One end of a power supply's front, 85 wide and 86.5 high beside an air grille 25 deep, needs a cover that frames display, keys and lamps; 4,000 are made a year, one per machine. From mid-height, 42.25 in from the case's side, and from its front rim, a 76 x 78 board has its face 14.6 ahead, with screw holes at (±33, ±25), (±17, 32.7) and (0, -26.5), the first four in line with spacers and holes in a steel plate behind; it carries a display with a 38 x 38 view at (0, 5.2) under a 44 x 44 x 1 pane, 3 mm lamps at (±28, 35), and 21 x 5.5 keys at (0, 32.7), (±15, -22.3) and (±15, -31), which end 26 ahead and have feet 23.5 long. Fingers press the keys with 1.6 N, and the case's painted rims slide in behind the cover.

Display, lamps and five keys must line up with one face, so the board hangs from the panel itself. It is a moulded ABS shell, flame-retardant, 84.5 x 86.2 outside with 2.5 walls.

Its face lies 25 ahead of the rim, level with the grille, and the keys stand 1 proud. The rear edge stops 0.8 short of the rim, so that painted sheet can slide in behind it.

Seven bosses reach back to the board. Four take long screws that come through plate, spacers and board, and so hold the panel too. The other three stand beside the keys, where fingers push. Their pilot holes run into the face but leave 1.8 of it, so nothing shows in front.

The key openings are 21.6 x 6.1: 0.3 clear all round, yet too short for the 23.5 feet to pass. The display opening is 38 square and leaves the pane a 3 mm border for glue.

The model, in CadQuery:

```python
"""Display panel."""

import math
import cadquery as cq


def grid(xs, ys):
    return tuple((x, y) for x in xs for y in ys)


BEZEL_DEPTH = 25
MODULE_H = 86.5
WALL, DRAFT, EDGE_R = 2.5, 1, 3
CORNER_R, ROOT_R = 1.25, 0.8  # inside the mouldings
SLOPE = math.tan(math.radians(DRAFT))
PANEL_W = 84.5
PANEL_H = MODULE_H - 0.3
WINDOW, WINDOW_Y = 38, 5.2
KEYS = [(0, 32.7), (-15, -22.3), (15, -22.3), (-15, -31), (15, -31)]
LAMPS, LAMP_D = grid((-28, 28), (35,)), 3  # status and alarm
KEY_L = 21
KEY_W = 5.5
DISPLAY_BOARD_TOP = 14.6
PANEL_PLAY = 0.8  # behind the display panel's edge, where the painted rims of base and lid slide in
PANEL_POSTS, KEY_POSTS = grid((-33, 33), (-25, 25)), (*grid((-17, 17), (32.7,)), (0, -26.5))
BOSS_D, PILOT_D, PILOT_FLOOR = 5.8, 2.4, 1.8


def fascia(wide, high):
    """A moulded shell, open at the back."""
    skin = (
        cq.Workplane("XY")
        .rect(wide, high)
        .extrude(BEZEL_DEPTH, taper=DRAFT)
        .edges("not <Z")
        .fillet(EDGE_R)
    )
    cavity = (
        cq.Workplane("XY")
        .rect(wide - 2 * WALL, high - 2 * WALL)
        .extrude(BEZEL_DEPTH - WALL, taper=DRAFT)
        .edges("not <Z")
        .fillet(CORNER_R)
    )
    return skin.cut(cavity)


def circles_at(z):
    return lambda edge: edge.geomType() == "CIRCLE" and abs(edge.Center().z - z) < 1e-3


inner = BEZEL_DEPTH - WALL
boss, pilot = inner - DISPLAY_BOARD_TOP, BEZEL_DEPTH - PILOT_FLOOR - DISPLAY_BOARD_TOP

panel = fascia(PANEL_W, PANEL_H).cut(
    cq.Workplane("XY").box(2 * PANEL_W, 2 * PANEL_H, PANEL_PLAY, centered=(True, True, False))
)

# bosses
posts = cq.Workplane("XY", origin=(0, 0, DISPLAY_BOARD_TOP)).pushPoints(KEY_POSTS + PANEL_POSTS)
boss_cone = cq.Solid.makeCone(BOSS_D / 2, BOSS_D / 2 + boss * SLOPE, boss)
pilot_cone = cq.Solid.makeCone(PILOT_D / 2, PILOT_D / 2 - pilot * SLOPE, pilot)
panel = panel.union(posts.eachpoint(lambda loc: boss_cone.moved(loc)))
panel = panel.edges().filter(circles_at(inner)).fillet(ROOT_R)
panel = panel.cut(posts.eachpoint(lambda loc: pilot_cone.moved(loc)))
panel = panel.edges().filter(circles_at(inner + WALL - PILOT_FLOOR)).fillet(ROOT_R)

face = cq.Workplane("XY", origin=(0, 0, inner))
window = face.center(0, WINDOW_Y).rect(WINDOW, WINDOW).extrude(WALL).edges("|Z").fillet(1)
keys = (
    face.pushPoints(KEYS)
    .rect(KEY_L + 0.6, KEY_W + 0.6)
    .extrude(WALL)
    .edges("|Z")
    .fillet(2.3)
)
lamps = face.pushPoints(LAMPS).circle(LAMP_D / 2 + 0.15).extrude(WALL)

result = panel.cut(window).cut(keys).cut(lamps)
```
